In a bag-palletizing arm this piece passes the levelling pull from a rear rod to an upper rod, so that the tool stays level; 300 a year are needed. Measured from the elbow axis, the upper rod's pivot lies 600 mm away, 29° above level toward the tool, and the rear rod's pivot 465 mm away, 31° above level toward the back. The piece turns on a 40 mm journal with two 32008 bearings (68 mm outside), which reaches from 13 mm on the arm's side of the piece's middle plane to 57 mm beyond it. The upper rod runs 52 mm to the arm's side of that plane and the rear rod 92 mm to the other; both rod eyes are 54 mm wide and ride on flanged 50 mm pins, each held by six M8 screws on an 82 mm circle. Allow 6 kN at the upper rod and 7 kN at the rear one, either way, in abrasive dust.

The rods pull in planes 144 mm apart, so the piece must resist twist as well as bending in its own plane. Ductile iron, sand cast with cored eyes and then bored, gives ribs, hub and bosses in one piece.

The plate is 38 mm thick at its edges, with pockets from both sides down to a 16 mm web. The hub is 86 mm long and spreads its bearings 32 mm apart, because they carry the tilt from both rods.

The rear boss stands 40 mm further out than the front one, to meet its rod. At 7 kN and 92 mm that rod bends the plate sideways with 640 N m, so a rib 36 mm wide runs from hub to rear boss on that side. Both pin bores go right through their bosses. A recess behind the inner bearing takes a lip seal, and four M6 threads hold the cover at the other end.

The model, in build123d:

```python
"""Triangle."""

import math
from collections import namedtuple
from build123d import *

HORN_L = 600
REAR_L = 465
HORN_ANGLE = 151
REAR_ANGLE = 31
DRAFT, STOCK, LEAD = 1.5, 3, 1  # of castings; machining stock; lead-in chamfer
BEARING_FIT = 0.03
HOLD_D = 6  # holes by which large pieces are screwed to the mill's table
SINK = 2.24  # head of an ISO 10642 screw, in diameters
METRIC = {3: (0.5, 5.5, 2.5, 3.4, 6.5), 4: (0.7, 7, 3, 4.5, 8), 5: (0.8, 8.5, 4, 5.5, 10), 6: (1, 10, 5, 6.6, 11), 8: (1.25, 13, 6, 9, 15),
          10: (1.5, 16, 8, 11, 18), 12: (1.75, 18, 10, 13.5, 20), 16: (2, 24, 14, 17.5, 26), 20: (2.5, 30, 17, 22, 33)}
TRIANGLE = [(-554, 244), (-25, -96, 80), (412, 191), (382, 291), (-60, 180, 300), (-505, 342)]
TRIANGLE_POCKETS = [[(-484, 218, 8), (-98, -30, 8), (-52, 70, 8), (-110, 184, 8), (-448, 304, 8)], [(85, -2, 8), (278, 124, 4), (52, 124, 8)],
                    [(-20, 140, 8), (300, 140, 8), (322, 160, 8), (305, 258, 8), (-20, 176, 8)]]
TRIANGLE_HALF, TRIANGLE_WEB = 19, 8
TRIANGLE_RIB_W, TRIANGLE_RIB_Y = 36, 60  # on the far side, from the hub to the rear boss, whose rod pulls beside the plate
EYE_R = 55
EYE_HALF = 27
BOSS_R = 57
BOSS_HALF = 23
REAR_STANDOFF = 40  # by which the rear boss stands further out than the front one, to meet its rod
PIN_D = 50
PIN_PCD = 82
EYE_PCD = 92
EYE_BEARING, EYE_SEAL, EYE_SHOULDER = (40, 68, 19, 14.5), (50, 62, 5), 10  # 32008: bore, outside, width, outer ring
HUB_SPREAD = 32  # between the triangle's bearings, which carry the tilt of both rods
X = Vector(1, 0, 0)
Y = Vector(0, 1, 0)
SLOPE = math.tan(math.radians(DRAFT))
SIDES = (-1, 1)


def polar(r, angle):
    return r * math.cos(math.radians(angle)), r * math.sin(math.radians(angle))


def on_side(point, y=0):
    """A point (x, z) of the side view, at y."""
    return Vector(point[0], y, point[1])


def facing(at, up):
    """A place whose z points along up."""
    return Plane(at, Y if abs(Vector(up).X) > 0.9 else X - Vector(up) * Vector(up).X, up).location


def circle_of(at, up, pcd, angles, start=0):
    """Points on a screw circle: a number of even steps, or a list of angles."""
    angles = [360 * k / angles for k in range(angles)] if isinstance(angles, int) else angles
    return [(facing(at, up) * Pos(*polar(pcd / 2, start + a))).position for a in angles]


def oblong(width, height, r=0, u=0, v=0):
    return [(u + a * width / 2, v + b * height / 2, r) for a, b in ((-1, -1), (1, -1), (1, 1), (-1, 1))]


def outline(corners):
    """A face through corners (u, v) or (u, v, radius)."""
    if sum(a[0] * b[1] - b[0] * a[1] for a, b in zip(corners, [*corners[1:], corners[0]])) < 0:
        corners = corners[::-1]
    points, bends = [Vector(*c[:2]) for c in corners], []
    for before, at, after, corner in zip([points[-1], *points], points, [*points[1:], points[0]], corners):
        if corner[2:] and corner[2]:
            a, b, r = (before - at).normalized(), (after - at).normalized(), corner[2]
            half = math.radians(a.get_angle(b)) / 2
            bends.append([at + a * (r / math.tan(half)), at + (a + b).normalized() * (r / math.sin(half) - r), at + b * (r / math.tan(half))])
        else:
            bends.append([at])
    edges = []
    for bend, following in zip(bends, [*bends[1:], bends[0]]):
        if len(bend) == 3:
            edges.append(Edge.make_three_point_arc(*bend))
        if (bend[-1] - following[0]).length > 1e-6:
            edges.append(Edge.make_line(bend[-1], following[0]))
    return Face(Wire(edges))


def prism(corners, low, high, plane=Plane.XY, taper=0):
    face, way = plane.offset(low) * outline(corners), plane.z_dir * (high - low)
    return Solid.extrude_taper(face, way, taper) if taper else Solid.extrude(face, way)


def turned(profile, place=Location()):
    """A profile of (radius, z) corners, revolved about the z of its place."""
    return Solid.revolve(Plane.XZ * outline(profile), 360, Axis.Z).move(place)


def ring(outside, inside, z0, z1):
    return turned([(inside / 2, z0), (outside / 2, z0), (outside / 2, z1), (inside / 2, z1)])


def round_bar(d, at, along, length):
    return Solid.make_cylinder(d / 2, length, Plane(facing(at, along)))


def drafted(corners, y0, y1, edge=0):
    """An outline of the side view at y0 that narrows by the draft toward y1, where its edge is rounded."""
    way = math.copysign(1, y1 - y0)
    with BuildPart() as part:
        extrude(outline([(c[0], -way * c[1], *c[2:]) for c in corners]), abs(y1 - y0), taper=DRAFT)
        if edge:
            fillet(part.faces().sort_by(Axis.Z)[-1].edges(), edge)
    return facing(Y * y0, Y * way) * part.part


def slab(corners, half, edge, y=0):
    """A cast plate with draft both ways from its parting at y."""
    return drafted(corners, y, y - half, edge).fuse(drafted(corners, y, y + half, edge))


def boss(point, r, y0, y1, parting=0, edge=3):
    """A cast boss across the arm, with draft from the parting."""
    ridge = [(r, parting)] if y0 < parting < y1 else []
    return turned([(0, y0), (r - abs(y0 - parting) * SLOPE, y0, edge), *ridge, (r - abs(y1 - parting) * SLOPE, y1, edge), (0, y1)], facing(on_side(point), Y))


def slot(x, length, width, z0, z1):
    with BuildPart() as part:
        with BuildSketch(Plane((x, 0, z0))):
            SlotOverall(length, width)
        extrude(amount=z1 - z0)
    return part.part


Pad = namedtuple("Pad", "at up d high inner", defaults=(STOCK + 1, 0))  # a round face; inner: what is already open
Land = namedtuple("Land", "at up length width high", defaults=(STOCK + 1,))  # an oblong face
Rebate = namedtuple("Rebate", "at up d inner high")  # a ring-shaped face, with the walls beside it
Seat = namedtuple("Seat", "at up d depth cored lead", defaults=(0, LEAD))  # a bore; cored: the hole that is there before
Drilled = namedtuple("Drilled", "at up d depth head_d head_depth", defaults=(0, 0))
Sunk = namedtuple("Sunk", "at up size depth")  # for an ISO 10642 screw
Reamed = namedtuple("Reamed", "at up d depth")
Tapped = namedtuple("Tapped", "at up d depth pitch", defaults=(0,))
Keyseat = namedtuple("Keyseat", "at up length width depth turn", defaults=(0,))
Slit = namedtuple("Slit", "at up length width across")  # sawn square to up, from its closed end toward -x


def pitch_of(hole):
    return hole.pitch or METRIC[hole.d][0]


def pilot_of(hole):
    """Diameter and depth of the hole that is drilled before the tap or reamer."""
    if isinstance(hole, Reamed):
        return hole.d - 0.3, hole.depth
    return round(hole.d - pitch_of(hole) + 0.01, 1), hole.depth + 3 * pitch_of(hole)


def removed_by(cut):
    place = facing(cut.at, cut.up)
    if isinstance(cut, Land):
        return place * prism(oblong(cut.length, cut.width, 10), 0, cut.high)
    if isinstance(cut, Keyseat):
        return place * Rot(0, 0, cut.turn) * slot(0, cut.length, cut.width, -cut.depth, 1)
    if isinstance(cut, Rebate):
        return place * ring(cut.d, cut.inner, 0, cut.high)
    if isinstance(cut, Slit):
        return place * prism(oblong(cut.length, cut.across, u=-cut.length / 2), -cut.width / 2, cut.width / 2)
    if isinstance(cut, Sunk):
        r, head = METRIC[cut.size][3] / 2, SINK * cut.size / 2
        return turned([(0, 0), (head, 0), (r, r - head), (r, -cut.depth), (0, -cut.depth)], place)
    r = cut.d / 2
    if isinstance(cut, Pad):
        return round_bar(cut.d, cut.at, cut.up, cut.high)
    if isinstance(cut, Seat):
        mouth = [(r + cut.lead, 0), (r, -cut.lead)] if cut.lead else [(r, 0)]
        return turned([(0, 0), *mouth, (r, -cut.depth), (0, -cut.depth)], place)
    if isinstance(cut, Drilled):
        mouth = [(cut.head_d / 2, 0), (cut.head_d / 2, -cut.head_depth), (r, -cut.head_depth)] if cut.head_d > cut.d else [(r, 0)]
        return turned([(0, 0), *mouth, (r, -cut.depth), (0, -cut.depth)], place)
    if isinstance(cut, Reamed):
        return round_bar(cut.d, cut.at, -cut.up, cut.depth)
    d, depth = pilot_of(cut)
    return turned([(0, 0), (r, 0), (r, -cut.depth), (d / 2, -cut.depth), (d / 2, -depth), (0, -depth)], place)


def hold_holes(points, half, depth):
    """Holding holes across a link, drilled from both sides."""
    return [Drilled(on_side(p, way * half), Y * way, HOLD_D, depth) for p in points for way in SIDES]


def machine(cuts):
    """Cuts the features from the part that is being built: faces, then bores, then holes."""
    for kinds in ((Pad, Land, Rebate), (Seat, Keyseat, Slit), (Drilled, Sunk, Reamed, Tapped)):
        if tools := [removed_by(cut) for cut in cuts if isinstance(cut, kinds)]:
            add(tools, mode=Mode.SUBTRACT)


HORN_TIP, REAR_TIP = polar(HORN_L, HORN_ANGLE), polar(REAR_L, REAR_ANGLE)
EYE_CORE, PIN_CORE = EYE_SEAL[1] - 2 * STOCK, PIN_D - 2 * STOCK


def eye_cuts(point, way, y=0, spread=0, faced=2 * EYE_R + 10):
    """An eye for a seal and two taper roller bearings, with its cover on the side that way points to."""
    mouth, back, up = on_side(point, y + way * (EYE_HALF + spread)), on_side(point, y - way * EYE_HALF), Y * way
    return [Pad(mouth, up, faced), Pad(back, -up, faced), Seat(mouth, up, EYE_BEARING[1] - BEARING_FIT, 2 * EYE_HALF + spread - EYE_SHOULDER, EYE_CORE),
            Seat(back + up * EYE_SHOULDER, up, EYE_SEAL[1], EYE_SHOULDER - 0.8, EYE_CORE, 0), Seat(back, -up, EYE_SEAL[1] + 1, 1, EYE_CORE, 0),
            *[Tapped(p, up, 6, 14) for p in circle_of(mouth, up, EYE_PCD, 4, 75)]]


def pin_cuts(point, way, y, depth, faced=2 * BOSS_R + 6, high=STOCK + 1):
    """The seat of a flanged pin whose flange lies at y, facing that way."""
    at, up = on_side(point, y), Y * way
    return [Pad(at, up, faced, high), Seat(at, up, PIN_D, depth, PIN_CORE), *[Tapped(p, up, 8, 17) for p in circle_of(at, up, PIN_PCD, 6, 30)]]


def boss_cuts(point, way, y, standoff=0):
    """A boss about y that carries a rod on a flanged pin."""
    back = on_side(point, y - way * (BOSS_HALF + standoff))
    return [*pin_cuts(point, way, y + way * BOSS_HALF, 2 * BOSS_HALF + standoff - 0.8), Pad(back, Y * -way, 2 * BOSS_R + 6), Seat(back, Y * -way, PIN_D + 1, 1, PIN_CORE, 0)]


def pin_boss(point, y, standoff=0):
    return boss(point, BOSS_R, y - BOSS_HALF - STOCK, y + BOSS_HALF + standoff + STOCK, y)


def eye_boss(point, y=0, spread=0):
    return boss(point, EYE_R, y - EYE_HALF - STOCK, y + EYE_HALF + spread + STOCK)


TRIANGLE_HUB_Y = EYE_HALF - BOSS_HALF
TRIANGLE_CUTS = eye_cuts((0, 0), 1, TRIANGLE_HUB_Y, HUB_SPREAD) + boss_cuts(HORN_TIP, 1, 0) + boss_cuts(REAR_TIP, -1, 0, REAR_STANDOFF)
TRIANGLE_HOLDS = hold_holes([(-330, 190), (250, 200), (-90, 60)], TRIANGLE_WEB, TRIANGLE_WEB + 1)


def triangle_skin():
    with BuildPart() as triangle:
        add([slab(TRIANGLE, TRIANGLE_HALF, 4), eye_boss((0, 0), TRIANGLE_HUB_Y, HUB_SPREAD), pin_boss(HORN_TIP, 0), pin_boss(REAR_TIP, 0, REAR_STANDOFF)])
        add([drafted(pocket, way * TRIANGLE_HALF, way * TRIANGLE_WEB, 3) for pocket in TRIANGLE_POCKETS for way in SIDES], mode=Mode.SUBTRACT)
        add(Rot(0, -REAR_ANGLE, 0) * drafted(oblong(REAR_L, TRIANGLE_RIB_W, u=REAR_L / 2), TRIANGLE_WEB - 1, TRIANGLE_RIB_Y, 4))
    return triangle.part


with BuildPart() as triangle:
    add(triangle_skin())
    machine(TRIANGLE_CUTS + TRIANGLE_HOLDS)

result = triangle.part
```
